A belt turns the head of a service robot. The neck's bearing housing must stand above the belt pulley, on a steel plate. Datum: the neck's axis, on top of that plate.

- Housing: flange 66 mm, seated 24 mm up. Below the flange it has a boss 43 mm across and 4 mm long. Three 4.5 mm holes lie on a 54 mm circle, the first straight behind the axis. Its M4 screws reach 4 mm below the flange.
- Pulley: 42 mm across, from 1 to 17 mm up. The belt runs out to the rear and must be free to come off.
- Plate: M4 threads 56 mm to each side, 22 mm ahead and behind.
- Other screw heads start 70 mm to each side.
- Load: the head's 17 N, and a 30 N push 153 mm above the seat.
- 150 a year, indoors.

The belt settles the shape: the part may stand on the left and right of the pulley, but must stay open behind it. A hat section does that. The strip is 70 mm wide, with legs that leave 73 mm between them, and feet that end 65 mm from the axis, short of the neighbouring screws.

The push makes only 30 x 0.153 = 4.6 N m, so strength asks for little. The thread decides: the housing's screws reach 4 mm down, and 4 mm S235 gives M4 nearly six turns without nuts under the bridge. It also matches the boss, which fills the 43.4 mm hole and centres the neck.

The blank is laser cut and bent four times, feet first, on a narrow die that clears them. The screw holes are drilled and tapped after bending, so they keep their places. Zinc plated.

The model, in FreeCAD:

```python
"""Neck bridge."""

import math
import FreeCAD as App
import Part
from FreeCAD import Vector

CLEAR = {3: 3.4, 4: 4.5, 5: 5.5, 6: 6.6, 8: 9}  # ISO 273 medium
BRIDGE_T, BRIDGE_H, BRIDGE_W, BRIDGE_SPAN, BRIDGE_L, BRIDGE_SCREWS = 4, 24, 70, 77, 130, (112, 44)
NECK_BOSS_D = 43
NECK_HOUSING_PCD = 54
SIDES = (1, -1)  # left, right
FAR = 600


def sin(degrees):
    return math.sin(math.radians(degrees))


def cos(degrees):
    return math.cos(math.radians(degrees))


def corners(x, y):
    """Four points, x and y apart."""
    return [(i * x / 2, j * y / 2) for i in SIDES for j in SIDES]


def circle_of(d, count, first=0):
    return [(d / 2 * cos(first + 360 * k / count), d / 2 * sin(first + 360 * k / count)) for k in range(count)]


CENTRE = [(0, 0)]
NECK_HOUSING_SCREWS = circle_of(NECK_HOUSING_PCD, 3, 180)


def hat(length, span, height, t):
    return [(-length / 2, t / 2), (-span / 2, t / 2), (-span / 2, height - t / 2), (span / 2, height - t / 2), (span / 2, t / 2), (length / 2, t / 2)]


BRIDGE_LINE = hat(BRIDGE_L, BRIDGE_SPAN, BRIDGE_H, BRIDGE_T)


def holes(piece, d, points):
    """Holes along z through all of the piece."""
    return piece.cut([Part.makeCylinder(d / 2, 2 * FAR, Vector(x, y, -FAR)) for x, y in points])


def edge_at(shape, point):
    """The edge whose middle is nearest to a point."""
    return min(shape.Edges, key=lambda e: e.CenterOfMass.distanceToPoint(point))


def fold(line, t, width, corner=5):
    """A strip of sheet along a centre line in XZ, bent at an inside radius of t, with rounded ends."""
    points = [Vector(x, 0, z) for x, z in line]
    ways = [(b - a).normalize() for a, b in zip(points, points[1:])]
    normals = [Vector(-w.z, 0, w.x) for w in ways]
    mitres = [normals[0], *((a + b) * (1 / (1 + a.dot(b))) for a, b in zip(normals, normals[1:])), normals[-1]]
    outline = [p + m * (t / 2) for p, m in zip(points, mitres)] + [p - m * (t / 2) for p, m in zip(points, mitres)][::-1]
    side = Part.Face(Part.makePolygon(outline + outline[:1]))
    side.translate(Vector(0, -width / 2, 0))
    strip = side.extrude(Vector(0, width, 0))
    inside, outside = [], []
    for k in range(1, len(points) - 1):
        hollow = math.copysign(1, ways[k].dot(normals[k - 1]))
        inside.append(points[k] + mitres[k] * (hollow * t / 2))
        outside.append(points[k] - mitres[k] * (hollow * t / 2))
    for bends, r in ((inside, t), (outside, 2 * t)):
        strip = strip.makeFillet(r, [edge_at(strip, p) for p in bends])
    if corner:
        ends = [p + Vector(0, s * width / 2, 0) for p in (points[0], points[-1]) for s in SIDES]
        strip = strip.makeFillet(corner, [edge_at(strip, p) for p in ends])
    return strip


bridge = fold(BRIDGE_LINE, BRIDGE_T, BRIDGE_W)
bridge = holes(bridge, NECK_BOSS_D + 0.4, CENTRE)
bridge = holes(bridge, 4, [(y, -x) for x, y in NECK_HOUSING_SCREWS])
bridge = holes(bridge, CLEAR[4], corners(*BRIDGE_SCREWS))

result = bridge
Part.show(result)
```
